A bioprinter's bridge is pulled by a toothed belt. This shaft carries the belt's pulley and takes torque from a motor through a coupling. Positions run along the axis from the inner face of the pulley's hub, positive away from the motor.

- Pulley: 8 mm bore, from 0 to 24.8 mm, M3 set screw at 3.5 mm, belt centre at 16 mm.
- Two ball bearings with 8 mm bore, at -1 to -6 mm and -14.2 to -19.2 mm. Their inner rings are 10.7 mm across. A 1 mm shim fills the gap to the pulley.
- Coupling: 8 mm bore, its hub from -22 to -31 mm, M3 set screw at -26.5 mm. The motor's shaft ends at -33 mm and must not be touched.
- Belt pull is 90 N, always toward the same side. Torque is 0.55 N m, in both directions.
- The shaft goes in from the motor's side and must not shift endways.
- Pulley and coupling must come off again after their screws have been tightened.
- The room is humid. 40 are needed a year.

The belt pulls 19.5 mm outside the nearer bearing's centre, so the shaft bends there with 90 x 19.5 = 1,755 N mm. At 7.98 mm diameter that is about 35 MPa, low for stainless steel 303, which also turns well and stands the damp.

The shaft is turned from bar, 56 mm long, from -31 to 25 mm. It ends 2 mm short of the motor's shaft and fills the pulley's bore. The diameter is 0.02 mm under the bores, so it slides in by hand, and retaining compound fixes it in the inner rings.

A collar, 10 mm across and 2 mm long, lies against the inner bearing. It touches only the inner ring. With the pulley pushed home on the shim at the other side, the shaft can't move either way.

Two milled flats, 5 mm long and 0.5 mm deep, lie under the set screws. The burr that a screw raises stays below the full diameter, so both hubs still slide off. The ends have 0.5 mm chamfers.

The model, in OpenSCAD:

```openscad
// Y shaft.

$fn = 96;

SLIP = 0.02;
PULLEY_HUB = 7;
SHAFT_D = 8;
SHAFT_COLLAR = [10, 2];  // diameter, length
SHAFT_CHAMFER = 0.5;
FLAT = 0.5;
FLAT_L = 5;
SHIM_T = 1;
BEARING_FLANGE_T = 1.1;
SEAT_L = 16;
COUPLING_GRIP = 9;
SHAFT_END = -31;
BELT_START = PULLEY_HUB + 1.5;
COUPLING_SCREW_Z = SHAFT_END + COUPLING_GRIP / 2;
SEAT_Z = -SHIM_T - BEARING_FLANGE_T - SEAT_L;
COLLAR_Z = SEAT_Z - BEARING_FLANGE_T - SHAFT_COLLAR[1];
Y_BELT_W = 15;

r = (SHAFT_D - SLIP) / 2;
tip = BELT_START + Y_BELT_W + 1.5;
eps = 0.1;

// A round bar between two heights, chamfered at both ends.
module bar(r, z0, z1, c) {
    rotate_extrude()
        polygon([
            [0, z0], [r - c, z0], [r, z0 + c],
            [r, z1 - c], [r - c, z1], [0, z1]
        ]);
}

// Cutter for a set screw's flat, on the +x side.
module flat(z) {
    translate([SHAFT_D / 2 - FLAT, -r, z - FLAT_L / 2])
        cube([FLAT + eps, 2 * r, FLAT_L]);
}

difference() {
    union() {
        bar(r, SHAFT_END, tip, SHAFT_CHAMFER);
        translate([0, 0, COLLAR_Z])
            cylinder(d = SHAFT_COLLAR[0], h = SHAFT_COLLAR[1]);
    }
    for (z = [COUPLING_SCREW_Z, PULLEY_HUB / 2])
        flat(z);
}
```
